- Locates a gripping finger on a gripper jaw, so that it returns to the same place after a change.
- Datum: the face where finger and jaw meet.
- Jaw: hardened steel, seat 14 H7, 4.5 deep, with a 0.3 chamfer at its mouth.
- Finger: customer's part, seat 14 H7, also 4.5 deep.
- An M10 bolt passes through the middle of both.
- Jaw and finger have a second pair of such seats, with its own M10 bolt, 32 mm away.
- The faces must close fully.
- Sideways load up to 3,300 N, if this finger touches alone and the bolt's clamping does not hold.
- Fitted and removed by hand, many times.
- 1,500 a year.

A sleeve round the bolt locates the finger without needing a place of its own. One alone would let the finger turn about it, so a second sleeve goes into the seats 32 mm away. Both seats are 14 H7, so the outside is ground to h6, drawn at 13.99 mm: close enough to locate, loose enough for fingers to pull out.

The two seats are 9 mm deep together. At 8.5 mm long, the sleeve never holds the faces apart.

The 10.4 mm bore clears the M10 bolt and leaves a 1.8 mm wall. With the chamfers of sleeve and seat taken off, at least 3.2 mm bears in the jaw, so 3,300 N gives 3,300 / (14 × 3.2) = 74 MPa.

Repeated fitting would scratch and wear a soft ring, so it is turned from 100Cr6, hardened and ground. Both outer edges have 0.5 mm chamfers, so it starts easily and goes in either way round.

The model, in build123d:

```python
"""Finger sleeve. Z = 0 is its end at the bottom of the jaw's seat, 4.5 mm below the face where finger and jaw meet."""

from build123d import *

LEAD_IN = 0.5
FINGER_SEAT = 14
FINGER_SLEEVE = (FINGER_SEAT, 10.4, 8.5)
SLEEVE_PLAY = 0.01  # h6 in seats of H7, in the jaw and in the finger
ON = (Align.CENTER, Align.CENTER, Align.MIN)


def sleeve(d, hole, length):
    with BuildPart() as ring:
        Cylinder((d - SLEEVE_PLAY) / 2, length, align=ON)
        chamfer(ring.edges().filter_by(GeomType.CIRCLE), LEAD_IN)
        Cylinder(hole / 2, length, align=ON, mode=Mode.SUBTRACT)
    return ring.part


result = sleeve(*FINGER_SLEEVE)
```
